Four springs push on this plate with 190 N in all, and it spreads their force to a heated platen below. From the press axis (x across, y to the rear), each spring is 12 mm across and stands at x ±28, y ±13 round a shoulder screw with an M6 end 11 mm long; the force leaves through spacers with M4 screws at x ±50, y ±24. A thermal cut-out 32 mm wide rises from below at y 14 to 30 with its leads to the rear, a sensor's flag is fixed on top by M3 screws at x 22.5 and 33.5, y 35, and a 1.5 mm hex key must pass at x ±28 and 44, y 36. The platen reaches 190 °C but is insulated from it; 1,500 a year.

What this plate needs most is thread. The shoulder screws set the springs' preload, so their M6 ends must hold firmly: 8 mm of aluminium gives 8 turns, less about 2.5 for the plain neck under each screw's shoulder. The 5.5 that are left are ample for one spring's 48 N.

Bending is slight. On each side two springs push with 95 N, 22 mm from the spacers, which makes 2,090 N mm. Across the notch 51 mm of width is left: 2,090 / (51 × 8² / 6) = 4 MPa. The plate therefore stays flat and loads the four spacers evenly.

It is laser cut from 8 mm plate at 116 × 80 mm, then drilled and tapped, with no face milled. A notch 36 mm wide and 29 mm deep, open to the rear, clears the cut-out and lets its leads out. Holes of 2.5 mm pass the key, so heaters and probe can be freed without taking the head apart.

CAD program (FreeCAD, mm):

```python
"""Pressure plate."""

import FreeCAD as App
import Part
from FreeCAD import Vector

HEATER_X = 28
SENSOR_X = 44
SET_SCREWS = [(x, 36) for x in (HEATER_X, -HEATER_X, SENSOR_X)]
SPACERS = [(x, y) for x in (50, -50) for y in (24, -24)]
PRESSURE_PLATE, NOTCH = (116, 80, 8), (36, 29)
SPRINGS = [(x, y) for x in (28, -28) for y in (13, -13)]
FORK_X = 40
FLAG_Y = 35
FLAG_SCREWS = [(FORK_X - x, FLAG_Y) for x in (17.5, 6.5)]


def holes(points, d, depth):
    """Cylinders for holes up from the bottom face."""
    return [Part.makeCylinder(d / 2, depth, Vector(x, y, 0)) for x, y in points]


width, depth, t = PRESSURE_PLATE
plate = Part.makeBox(width, depth, t, Vector(-width / 2, -depth / 2, 0))
plate = plate.cut(Part.makeBox(NOTCH[0], 2 * NOTCH[1], t, Vector(-NOTCH[0] / 2, depth / 2 - NOTCH[1], 0)))
plate = plate.makeFillet(3, [e for e in plate.Edges if e.BoundBox.ZLength > t / 2])
plate = plate.cut(
    holes(SPACERS, 4.5, t)
    + holes(SPRINGS, 6, t)
    + holes(FLAG_SCREWS, 3, t)
    + holes(SET_SCREWS, 2.5, t)  # for the key that frees heaters and probe
)

result = plate
Part.show(result)
```
